- Covers the operator's side and half the roof of a welding head, 336 mm long inside its end panels, 555 mm high, 180 mm from centre plane to side.
- Positions: forward of the head's rear face / above its underside, in mm.
- Contact gear behind 175/380 is serviced through a cover of 150 x 234, held by six M4; a 60 x 76 part must pass.
- Torque bar: two M5 at 79/380 and 29/380, up to 480 N shear.
- Welding socket, M22 with two 3 mm nibs, 26 across: 147/75. D-sub socket, fixings 47 apart: 205/68.
- End panels: M4, 13 mm in from the side, at heights 12, 128, 248, 378 and 542 (rear) and 40, 128, 248, 378 and 520 (front). The rear panel has one more at height 542, 56 mm from the centre plane. The front screws pass on into the frame.
- Roof: two M4 into the frame, 295 and 120 forward, 20 mm from the centre plane.
- The deburring tumbler takes 300 mm.
- Spatter. 10 a year.

A box this size with no tooling budget means laser-cut sheet and a press brake. DC01 at 2 mm bends cleanly and takes clinch nuts. The torque bar's 480 N bears on a 6.4 mm hole over the 0.9 mm that the clinch nut's shank enters it: 480 / (6.4 x 0.9) = 83 MPa, below the 140 MPa at which soft DC01 may yield.

Four bends shape it: the roof, an upright flange at each end of the side, and a lip at the roof's rear. The 26 mm flanges stiffen the side and carry the panels. Inside radii are 3 mm, with 2 mm reliefs where bends meet.

Holes that line up with the frame are 5.5 mm for M4, which takes up the bends' scatter. The rear flange and the cover's rim have clinch nuts, since nobody can reach behind them. An M4 clinch nut needs about 7 mm from its centre to the sheet's edge, or the edge bulges. If the upright rear flange ended at the relief, at height 548, its top nut at 542 would have only 6. Clear of its bend the flange therefore rises 2 mm more, to 550, which gives the nut 8 mm and stays 3 mm below the roof. The 114 x 198 mm hatch passes the contact gear. Two notches in the welding socket's hole key it against twist.

The blank is too large for the tumbler, so its edges are brushed by hand before bending. Powder coating follows.

CAD program (build123d, mm):

```python
"""Near hood."""

from build123d import *

DOWN = (Align.CENTER, Align.CENTER, Align.MAX)
CUT = Mode.SUBTRACT
CLEAR = {3: 3.4, 4: 4.5, 5: 5.5, 6: 6.6, 8: 9, 10: 11}  # clearance holes
CLINCH = {4: (5.4, 7.9), 5: (6.4, 8.7)}  # hole, body


def grid(xs, ys):
    return [(x, y) for x in xs for y in ys]


def both(v, middle=0):
    return (middle - v, middle + v)


HEAD_L, HEAD_W, HEAD_H, AXIS_H = 340, 360, 555, 380
SHEET, BEND_R, FLANGE, RELIEF = 2, 3, 26, 2
SEAM, FOLD_HOLE = 1, 5.5  # the gap between the hood's halves and the M4 holes that take up the bends' scatter
EDGE_Y = HEAD_W / 2 - 13
REAR_ROWS, FRONT_ROWS, TOP_Y = (12, 128, 248, 378, 542), (40, 128, 248, 378, 520), 56
REAR_SCREWS = [*grid(both(EDGE_Y), REAR_ROWS), *grid(both(TOP_Y), REAR_ROWS[-1:])]
HOOD_XS, HOOD_Y = (-295, -120), 20
COVER_X = -175
COVER_R = 8
HATCH = (114, 198)
COVER_SCREWS = grid(both(67.5, COVER_X), (AXIS_H, *both(109, AXIS_H)))
DSUB_AT = (-205, 68)
DSUB_CUT = (42.5, 11.6)
DSUB_FIX = 47
WELD_AT, WELD_HOLE = (-147, 75), 22.5  # welding socket 35-50
WELD_NOTCHES = (3.5, 26.6)
GLAND_AT, GLAND_HOLE = (-45, 60), 16.2
BAR_SCREWS = (-79, -29)


def sink(d, deep):
    """A round hole that goes down from each place."""
    Cylinder(d / 2, deep, align=DOWN, mode=CUT)


def facing(origin, way):
    return Plane(origin, z_dir=way).location


def rounded(xs, ys, r=0):
    """A rectangle between two x and two y."""
    with BuildSketch() as shape:
        with Locations((sum(xs) / 2, sum(ys) / 2)):
            size = abs(xs[1] - xs[0]), abs(ys[1] - ys[0])
            RectangleRounded(*size, r) if r else Rectangle(*size)
    return shape.sketch


def box(xs, ys, zs, mode=Mode.ADD):
    with Locations((sum(xs) / 2, sum(ys) / 2, sum(zs) / 2)):
        Box(*(abs(b - a) for a, b in (xs, ys, zs)), mode=mode)


HOOD_X = (SHEET - HEAD_L, -SHEET)
CORNER = BEND_R + SHEET
SIDE_TOP = HEAD_H - CORNER - RELIEF  # where the upright flanges end, but for the rear one's tab
LIP_Y = 115  # where the top's flange ends


def side_openings(side):
    """What is cut from the upright face of a hood half, in x and height."""
    with BuildSketch() as cuts:
        if side > 0:
            with Locations(GLAND_AT):
                Circle(GLAND_HOLE / 2)
        else:
            with Locations((COVER_X, AXIS_H)):
                RectangleRounded(*HATCH, COVER_R)
            with Locations(*COVER_SCREWS):
                Circle(CLINCH[4][0] / 2)
            with Locations(*grid(BAR_SCREWS, (AXIS_H,))):
                Circle(CLINCH[5][0] / 2)
            with Locations(WELD_AT):
                Circle(WELD_HOLE / 2)
                Rectangle(*WELD_NOTCHES)
            with Locations(DSUB_AT):
                RectangleRounded(*DSUB_CUT, 2)
                SlotCenterToCenter(DSUB_FIX, CLEAR[3])
    return cuts.sketch


def folded(xs, ys):
    """The section of a bent sheet whose outside is this rectangle."""
    with BuildSketch() as shape:
        add(rounded(xs, ys, CORNER))
        add(rounded((xs[0] + SHEET, xs[1] - SHEET), (ys[0] + SHEET, ys[1] - SHEET), BEND_R), mode=CUT)
    return shape.sketch


side = -1

wall, across, high = side * HEAD_W / 2, both(HEAD_W / 2), (-HEAD_H, HEAD_H)
with BuildPart() as hood:
    extrude(folded(HOOD_X, across) & rounded(HOOD_X, (wall - side * FLANGE, wall)), amount=SIDE_TOP)
    box((HOOD_X[0] + CORNER + RELIEF, HOOD_X[1] - CORNER - RELIEF), (wall - side * SHEET, wall), (SIDE_TOP, HEAD_H - CORNER))
    box((HOOD_X[1] - SHEET, HOOD_X[1]), (wall - side * FLANGE, wall - side * (CORNER + RELIEF)), (SIDE_TOP, HEAD_H - CORNER))  # a tab on the rear flange: edge for its top clinch nut
    roof = folded(across, high) & rounded((side * SEAM / 2, wall), (HEAD_H - CORNER, HEAD_H))
    extrude(Plane.YZ.offset(HOOD_X[0]) * roof, amount=HOOD_X[1] - HOOD_X[0], dir=(1, 0, 0))
    box((HOOD_X[1] - CORNER, 0), (0, side * LIP_Y), (HEAD_H - SHEET, HEAD_H), CUT)
    box((HOOD_X[1] - CORNER - RELIEF, 0), (side * LIP_Y, side * (LIP_Y + RELIEF)), (HEAD_H - SHEET, HEAD_H), CUT)
    lip = folded(HOOD_X, high) & rounded((HOOD_X[1] - CORNER, 0), (HEAD_H - FLANGE, HEAD_H))
    extrude(Plane.XZ.offset(-side * SEAM / 2) * lip, amount=LIP_Y - SEAM / 2, dir=(0, side, 0))
    extrude(Plane.XZ.offset(-wall) * side_openings(side), amount=SHEET, dir=(0, -side, 0), mode=CUT)
    with Locations(*[facing((HOOD_X[1], y, z), (1, 0, 0)) for y, z in REAR_SCREWS if y * side > 0]):
        sink(CLINCH[4][0], SHEET)
    with Locations(*[facing((HOOD_X[0], side * EDGE_Y, z), (-1, 0, 0)) for z in FRONT_ROWS], *[Location((x, side * HOOD_Y, HEAD_H)) for x in HOOD_XS]):
        sink(FOLD_HOLE, SHEET)

result = hood.part
```
